The battery of our robot slides in from behind, along a well in the chassis plate. Something has to shut it in, and come off quickly when the pack is changed.

Datum: the middle of the battery's rear face, level with the top of the 6 mm steel plate. The pack is 108 mm wide and weighs 7 kg. Its socket begins 56 above the datum and its handle 75 above; both must stay free. A foam pad, 90 × 30 and 10 thick, goes between your part and the pack, squeezed to 7. The well is 110 wide and open to the rear, which leaves the plate as two loose prongs there; tie them together. The plate has an M6 thread on each side, 72 from the middle and 27 behind the battery.

If the robot is tipped on its back, the pack's whole weight of 69 N bears on the part. 300 a year.

Two jobs meet here: a stop behind the pack, and a tie across the open well. An angle of 3 mm S235 does both. It is laser cut, bent once and zinc plated.

It is 170 mm long, so it bridges the 110 mm well and covers both threads. The foot is 32 deep, with 6.6 mm holes 20 behind the upright's front face. That face then stands 7 behind the battery, which is the squeezed pad's thickness.

The upright is 40 high. It backs the whole 30 mm pad above the bend, and ends 16 below the battery's socket, so the pack can be unplugged with the gate in place.

The tipped pack pushes with 69 N about 23 above the plate: 1.6 N m. Across the 170 × 3 section that is 6 MPa. The foot pries on its rear edge, 12 behind the screws, which puts about 66 N on each.

CAD program (FreeCAD, mm):

```python
"""Battery gate. Shuts the battery in, and ties the two sides of the chassis across the well.
The origin lies on the upright's front face, 7 behind the brief's datum, and y points to the rear."""

import math

import FreeCAD as App
import Part
from FreeCAD import Vector

GATE, GATE_GAUGE, GATE_HOLES = (170, 32, 40), 3, [(-72, 20), (72, 20)]  # width, foot, height
CLEAR = {3: 3.4, 4: 4.5, 6: 6.6}


def folded(x, foot, height, thick):
    """Section of a folded strip, with its upright along z and its foot along y."""
    outer = 2 * thick  # the inner radius equals the gauge
    inner_mid = outer - thick * math.sqrt(0.5)
    outer_mid = outer - outer * math.sqrt(0.5)
    edges = [
        Part.LineSegment(Vector(x, 0, height), Vector(x, 0, outer)),
        Part.Arc(Vector(x, 0, outer), Vector(x, outer_mid, outer_mid), Vector(x, outer, 0)),
        Part.LineSegment(Vector(x, outer, 0), Vector(x, foot, 0)),
        Part.LineSegment(Vector(x, foot, 0), Vector(x, foot, thick)),
        Part.LineSegment(Vector(x, foot, thick), Vector(x, outer, thick)),
        Part.Arc(Vector(x, outer, thick), Vector(x, inner_mid, inner_mid), Vector(x, thick, outer)),
        Part.LineSegment(Vector(x, thick, outer), Vector(x, thick, height)),
        Part.LineSegment(Vector(x, thick, height), Vector(x, 0, height)),
    ]
    return Part.Face(Part.Wire([e.toShape() for e in edges]))


width, foot, height = GATE
gate = folded(-width / 2, foot, height, GATE_GAUGE).extrude(Vector(width, 0, 0))
for x, y in GATE_HOLES:
    gate = gate.cut(Part.makeCylinder(CLEAR[6] / 2, GATE_GAUGE + 2, Vector(x, y, -1)))

result = gate
Part.show(result)
```
